This is the floor of a drone's cargo well, on which a 7 kg box is strapped or a camera looks straight down; 40 are made a year. Measured from the centre of its top face, the well's four walls stand 130 mm away on every side, the two side walls can take a 16 mm wide tab at mid-length, and two upright rails 2 mm thick support it from below at x = ±60 mm, each with 16 mm long tabs at y = ±90 mm that may rise no higher than the top face. A 3 g gust makes the load 206 N, the camera needs at least 80 x 100 mm clear at the centre, and weight is short throughout the aircraft.

The rails and side walls leave spans of 118 mm at most, so a thin plate will do. I use 2 mm plywood, cut by laser and bonded to rails and walls.

The plate is 259.8 mm square, which leaves 0.1 mm for glue at each edge. A tab on each side enters the side wall, and four slots of 2.2 x 16.2 mm drop over the rails' tabs, so the floor locates itself before the glue sets.

The camera opening is 94 x 130 mm. It leaves 12 mm of wood to each rail, so the rails still carry its edges. Six holes of 44 mm lie midway between rails and walls and save weight. With 206 N spread over the 46,000 mm² of wood that the openings leave, the 118 mm span between the rails sees about 12 MPa, and the 70 mm spans beside them about 6 MPa where the holes leave 36 of every 80 mm. That is low for plywood.

CAD program (FreeCAD, mm):

```python
"""Floor. The cargo's, at the bottom of the well.

The centre of its top face lies at x = 0, y = 680, z = 1: y counts from the aircraft's nose, and z from the middle of the plate.
"""

import FreeCAD as App
import Part
from FreeCAD import Vector

BOND = 0.1
PLY, TAB_W = 2, 16
TAB, SLOT = (2 * PLY, TAB_W), (PLY + 2 * BOND, TAB_W + 2 * BOND)  # the plates locate one another by tabs
RAIL_X = 60
CARGO_Y = 680
WELL = 260
CARGO_TABS = (590, 770)
WINDOW = (104, 130)
SIDES = (1, -1)


def pairs(*points):
    """Points and their mirror images in x."""
    return [(side * x, y) for side in SIDES for x, y in points]


def plate(x, y, width, length, thickness=PLY):
    corner = Vector(x - width / 2, y - length / 2, -thickness / 2)
    return Part.makeBox(width, length, thickness, corner)


size = WELL - 2 * BOND
outline = plate(0, CARGO_Y, size, size)
tabs = [plate(x, y, *TAB) for x, y in pairs((size / 2, CARGO_Y))]

window = plate(0, CARGO_Y, WINDOW[0] - 10, WINDOW[1])
window = window.makeFillet(10, [e for e in window.Edges if e.BoundBox.ZLength > PLY / 2])
holes = [
    Part.makeCylinder(22, PLY, Vector(x, y, -PLY / 2))
    for x, y in pairs(*[(192 / 2, CARGO_Y + dy) for dy in (-80, 0, 80)])
]
slots = [plate(x, y, *SLOT) for x, y in pairs(*[(RAIL_X, y) for y in CARGO_TABS])]

result = outline.multiFuse(tabs).removeSplitter().cut([window] + holes + slots)
Part.show(result)
```
